- 120,000 a year, for the rotors of a toy quadcopter. The shaft joins a gear wheel below to a propeller's adapter above.
- Heights are from the ground, along the vertical axis.
- Two sintered bushes, 2.0 mm bore: from 23.5 to 25.5 and from 30.2 to 32.2.
- Wheel: plastic hub from 19.4 to 23.5, fitted before assembly; its underside is to end flush with the shaft.
- The shaft then goes up through both bushes from below.
- Adapter: plastic, 3.7 mm outside, fitted from above; lower face at 32.35. A screw hole comes down inside it to 39.4. It must run true.
- Load: 5.7 mN m and 0.6 N of lift at up to 11,500 rpm, through both joints.

Everything above the wheel has to pass a 2.0 mm bore, yet both ends need a grip in plastic. That gives three diameters.

The lower end is knurled to 2.0 mm up to height 23, for the wheel, and stops 0.5 mm short of the bush. The journal is ground to 1.96 mm, which leaves 0.04 mm in the bushes. It runs on to 35.2, so the adapter also sits on ground steel for its first 2.85 mm and is centred there. Above it the tip is set down to 1.8 mm. A cross knurl raises it to 1.92 mm, still small enough for the bushes, and holds against both pull and twist.

The shaft ends at 38.4, 1 mm below the screw hole. In the tip, 5.7 N mm gives 16 × 5.7 / (π × 1.8³) = 5 MPa, so strength decides nothing.

Stainless 304 needs no plating over the ground fit. Blanks are cut and set down on a header, which is faster than turning each one.

CAD program (CadQuery, mm):

```python
"""Rotor shaft. Knurled for the wheel; its other end passes through the bushes, and has a thinner, cross-knurled tip for the adapter."""

import cadquery as cq

SHAFT_D, SHAFT_STOCK_D, SHAFT_Z, KNURL_TOP = 1.96, 2.0, (19.4, 38.4), 23
SHAFT_TIP_D, SHAFT_TIP_Z, SHAFT_STEP_L = 1.8, 35.4, 0.2  # set down so that its cross knurl, pitch 0.3 and 1.92 over the teeth, passes the bushes
SHAFT_CHAMFER = 0.3

low, high = SHAFT_Z
r, seat, tip = SHAFT_D / 2, SHAFT_STOCK_D / 2, SHAFT_TIP_D / 2
shaft = (
    cq.Workplane("XZ")
    .polyline([(0, low), (r - SHAFT_CHAMFER, low), (seat, low + SHAFT_CHAMFER), (seat, KNURL_TOP), (r, KNURL_TOP), (r, SHAFT_TIP_Z - SHAFT_STEP_L), (tip, SHAFT_TIP_Z),
               (tip, high - SHAFT_CHAMFER), (tip - SHAFT_CHAMFER, high), (0, high)])
    .close()
    .revolve(360, (0, 0, 0), (0, 1, 0))
)

result = shaft
```
